- One pin for two kinds of joint in a pallet truck's lift, two of each per truck.
- Joint A: a cylinder eye 30 mm wide between two 12 mm plates, inner faces 32 mm apart. Load 27.4 kN.
- Joint B: a rod eye whose ball is 20 mm wide, between two 15 mm plates, inner faces 26 mm apart. Load up to 48 kN, with the pallet's load off centre.
- In both, the plates measure 56 mm over their outer faces and are reamed to 25 mm. Both eyes take a 25 mm pin. The load acts across the pin, midway.
- The eyes swing slowly at each lift.
- The pin goes in from one side, where the way is open, and must come out again for service. Once in place, it has 20 mm free beyond each outer face. At the cylinder's upper eye a plate stands across the tip's side, 22 mm off; with the forks lowered, a 56 mm hole in it lies in line with the pin and lets circlip pliers through.
- Indoors, 1200 a year.

Joint B decides the strength. Each plate takes 24 kN, and the lever to the ball's quarter point is 7.5 + 3 + 5 = 15.5 mm. That bends a 25 mm pin to about 240 MPa. Shear is 49 MPa. Hardened 42CrMo4 carries this easily, and its ground surface resists wear where the eyes swing.

The shank is 24.96 mm, so it slides into reamed holes by hand. A 30 mm head, 4 thick, stops it on one side. On the other a standard circlip sits in a 23.9 mm groove, which starts 0.5 mm beyond the plates so that the clip is never squeezed. The pin ends 5 mm past the plates, well inside the free room.

Under the head the shank is relieved by 0.3 mm over 2 mm, to give the grinding wheel a run-out. The tip has a 1 mm chamfer.

The model, in OpenSCAD:

```openscad
// Ram pin.

$fn = 96;

PIN_D = 25;
PIN_PLAY = 0.04;
PIN_HEAD = 4;
PIN_COLLAR = 5;
PIN_END = 5;
PIN_CHAMFER = 1;
PIN_FLOAT = 0.5;
RELIEF_W = 2;
RELIEF_DEEP = 0.3;
CLIP_SLOT = 1.3;
CLIP_GROOVE = 23.9;
RIB_T = 12;
RAM_LUG_IN = 16;

RAM_LUG_OUT = RAM_LUG_IN + RIB_T;
grip = 2 * RAM_LUG_OUT;
groove = grip + PIN_FLOAT;
top = grip + PIN_END;

r_head = (PIN_D + PIN_COLLAR) / 2;
r_pin = (PIN_D - PIN_PLAY) / 2;
r_groove = CLIP_GROOVE / 2;
r_relief = PIN_D / 2 - RELIEF_DEEP;

rotate_extrude()
    polygon([
        // head
        [0, -PIN_HEAD],
        [r_head, -PIN_HEAD],
        [r_head, 0],
        // run-out for the grinding wheel
        [r_relief, 0],
        [r_relief, RELIEF_W],
        [r_pin, RELIEF_W],
        // clip groove
        [r_pin, groove],
        [r_groove, groove],
        [r_groove, groove + CLIP_SLOT],
        [r_pin, groove + CLIP_SLOT],
        // chamfered end
        [r_pin, top - PIN_CHAMFER],
        [r_pin - PIN_CHAMFER, top],
        [0, top]
    ]);
```
